Design the right-hand support of a cross shaft on which both rear swing arms of a 116 kg snow plough robot turn. The shaft must be held fast here, endways and against turning. Its other end only slides through a support on the left.

Measured from the shaft's axis, x along the frame member and y up:
- The shaft is 20 mm thick and ends in a pilot 14 mm in diameter and 4.5 mm long, with an M10 thread in its end. An M10 bolt with a 20 mm washer comes from outside.
- A steel pad on the frame offers a flat face from x = -28 to 42 and y = 25 to 48, for welding.
- Loads at the shaft: 1 kN in any direction square to it, 600 N along it.
- Wet snow and road salt.
- 20 a year.

The shaft's shoulder and the bolt's washer can clamp a plate between them, provided that the plate is thicker than the 4.5 mm pilot. A 5 mm plate leaves 0.5 mm, so the bolt pulls on the plate and not on the pilot's end. The hole is 14.3 mm: the pilot locates, and the 20 mm shoulder cannot pass.

S235, laser-cut, welds readily to the pad. The head is 62 mm long and ends at y = 44, inside the pad's outline, so a fillet weld fits round it. From there the plate narrows to a rounded foot 17 mm below the axis, which leaves nearly 10 mm of steel under the hole.

The sideways load governs. At the pad's lower edge the plate is 52 mm wide, and 600 N × 25 mm = 15 N m gives about 69 MPa in bending across its thickness, against a yield of 235.

CAD program (build123d, mm):

```python
"""Swing bracket. On the right: the shaft's shoulder is bolted against it."""

from build123d import *

BRACKET_T = 5
BRACKET_TOP = ((-24, 44), (38, 44))
SHAFT_PILOT = 14


def outline(corners, plane=Plane.XY):
    """A polygon of (x, y, fillet radius) corners."""
    with BuildSketch() as s:
        with BuildLine():
            Polyline(*[c[:2] for c in corners], close=True)
        make_face()
        for c in corners:
            if len(c) > 2:
                fillet(s.vertices().sort_by_distance((*c[:2], 0))[0], c[2])
    face = s.face()
    return plane * (face if face.normal_at().Z > 0 else -face)


def circles(points, d, plane=Plane.XY):
    with BuildSketch(plane) as s:
        with Locations(*points):
            Circle(d / 2)
    return s.sketch


def make_plate(corners, t, holes=()):
    """A flat plate with round holes, given as (places, diameter)."""
    with BuildPart() as p:
        extrude(outline(corners), t)
        for places, d in holes:
            extrude(circles(places, d), t, mode=Mode.SUBTRACT)
    return p.part


hole = SHAFT_PILOT + 0.3

rear, front = BRACKET_TOP

result = make_plate([(*rear, 3), (-17, -17, 15), (13, -17, 15), (*front, 3)], BRACKET_T, [([(0, 0)], hole)])
```
